- One of two opposed sliding jaws in a gripper; 1,200 a year. Datum: middle of the finger face, x outward, z up, mm.
- Guide: a 32 square hole with R8 corners, hard anodised. It ends 5.5 behind the finger face when closed, 17.5 when open. Roll at most 0.1 degree each way.
- Closed, the gripper's mid-plane is at x -63; the other jaw mirrors this one.
- A wedge, 20 wide and 12 high, moves the jaw 12. Its T-head leans 32 degrees from z, away from the mid-plane at the top. Measured square to the ramp from x -63, z 3.6, the core ends at 14 and the head spans 20.03 to 24.97. The neck is 10 wide.
- Fingers: M6 screws at 9 from centre, up, down and both sides; 10 mm locating sleeves.
- Loads: 900 N along z at the face; 2,550 N on the ramp.

Guided length is what keeps this jaw straight, and the wedge stands where the guide is most useful. So the inner end is a fork. Its cheeks, 5.7 thick, pass either side of the wedge and stop 0.5 short of the mid-plane. That keeps 57 in the guide when closed and 45 when open, where 900 N becomes 1,250 N at the guide's mouth.

The section is 31.98 square. With 0.01 a side and flats 16 wide, it rolls 0.07 degree.

Inside the fork, hooks 5 thick reach behind the wedge's head, with 11.6 between them for the neck. The throat runs 0.8 deeper than the slot's floor, as a channel for grease.

I mill it from 16MnCr5 bar, case-harden it, grind it all round and on the ramps, and hard chrome it. The sizes here are as coated: the chrome adds 0.01 to each face, so the section is ground to 31.96. The finger end is kept soft, so the M6 threads don't turn brittle. All four have 10 H7 seats, 2 deep.

The part in FreeCAD (millimetres):

```python
"""Jaw. The origin is the middle of its finger face, which looks along +x."""

import math

import FreeCAD as App
import Part
from FreeCAD import Vector

M6 = (6, 1, 5.1)
POINT = 140  # angle of the drills' points
BREAK = 0.3  # broken edges and mouths of holes
LENGTH = 124
RAMP = 32  # from z
JAW_Z = 22.5
GUIDE = 32  # a rounded square
GUIDE_R = 8
JAW_PLAY = 0.02  # each jaw is ground to match its guide, and rolls under 0.1 degree in it
JAW = GUIDE - JAW_PLAY
JAW_R = GUIDE_R - JAW_PLAY / 2  # flats and corners all bear
JAW_X = LENGTH / 2 + 1  # finger face, closed
NOSE_X = 0.5  # inner end of its two cheeks, closed; 45 of the jaw stay in the guide when open
JAW_L = JAW_X - NOSE_X
JAW_CHAMFER = 0.5
FINGER_PITCH = 18  # four M6 in a cross
FINGER_THREAD = 12
FINGER_DRILLED = 15
SEAT_D = 10  # H7, for centring sleeves
SEAT_DEPTH = 2
WEDGE_H = 12
WEDGE_W = 20
NECK_W = 10
CORE = 14
HOOK_T = 5
HOOK_GAP = 1
TEE_T = 5
SIDE_PLAY = 0.25
NECK_PLAY = 0.8  # the hooks clear the roots of the grooves
GROOVE_R = 0.762  # of a stock cutter
GREASE_DEPTH = 0.8  # a channel along the floor of each T-slot holds grease
FORK_W = WEDGE_W + 2 * SIDE_PLAY  # between a jaw's cheeks
THROAT_W = NECK_W + 2 * NECK_PLAY  # between its hooks
TEE_IN = CORE + HOOK_GAP + HOOK_T
TEE_OUT = TEE_IN + TEE_T
WEDGE_GAP = 0.4  # under the guide's roof, jaws closed; the wedge never leaves the guide
WEDGE_Z = JAW_Z + GUIDE / 2 - WEDGE_GAP - WEDGE_H  # its tip, jaws closed


def pair(x, y=0):
    return [(-x, y), (x, y)]


SLEEVES = pair(FINGER_PITCH / 2)
FINGER_HOLES = SLEEVES + [(v, u) for u, v in SLEEVES]
TIP_IN_JAW = Vector(-JAW_X, 0, WEDGE_Z - JAW_Z)
ACROSS_RAMPS = App.Placement(TIP_IN_JAW, App.Rotation(Vector(0, 1, 0), RAMP))  # its x points away from the wedge


def point_length(d):
    return d / 2 / math.tan(math.radians(POINT / 2))


def drill(piece, places, *steps, mouth=BREAK):
    """Cuts a stepped hole, each step a (diameter, depth), into the piece at each (y, z) place on its finger face."""
    inward = Vector(-1, 0, 0)
    r = steps[0][0] / 2
    last_d, last_depth = steps[-1]
    for y, z in places:
        top = Vector(0, y, z)
        tools = [Part.makeCone(r + mouth, r, mouth, top, inward)]
        tools += [Part.makeCylinder(d / 2, depth, top, inward) for d, depth in steps]
        tools.append(Part.makeCone(last_d / 2, 0, point_length(last_d), top + inward * last_depth, inward))
        for tool in tools:
            piece = piece.cut(tool)
    return piece


jaw = Part.makeBox(JAW_L, JAW, JAW, Vector(-JAW_L, -JAW / 2, -JAW / 2))
# The long edges have their centres halfway along the jaw
jaw = jaw.makeFillet(JAW_R, [e for e in jaw.Edges if abs(e.CenterOfMass.x + JAW_L / 2) < 1])
ends = [e for e in jaw.Edges if abs(e.CenterOfMass.x + JAW_L / 2) > 1]
jaw = jaw.makeChamfer(JAW_CHAMFER, ends)

# A slanted fork, whose cheeks carry the guide on past the wedge; behind it the throat, which ends in the grease channel
slots = []
for floor, width in ((TEE_IN - HOOK_T, FORK_W), (TEE_OUT + GREASE_DEPTH, THROAT_W)):
    slot = Part.makeBox(JAW_L, width, 2 * JAW_L, Vector(floor - JAW_L, -width / 2, -JAW_L))
    corners = [
        e for e in slot.Edges
        if abs(e.CenterOfMass.z) < 0.01 and abs(e.CenterOfMass.x - floor) < 0.01
    ]
    slots.append(slot.makeFillet(GROOVE_R, corners))
# The T-slot's cutter leaves its corners sharp
slots.append(Part.makeBox(TEE_T, FORK_W, 2 * JAW_L, Vector(TEE_IN, -FORK_W / 2, -JAW_L)))
for slot in slots:
    jaw = jaw.cut(slot.transformed(ACROSS_RAMPS.toMatrix()))

jaw = drill(jaw, FINGER_HOLES, (SEAT_D, SEAT_DEPTH), (M6[0], FINGER_THREAD), (M6[2], FINGER_DRILLED))

result = jaw.removeSplitter()
Part.show(result)
```
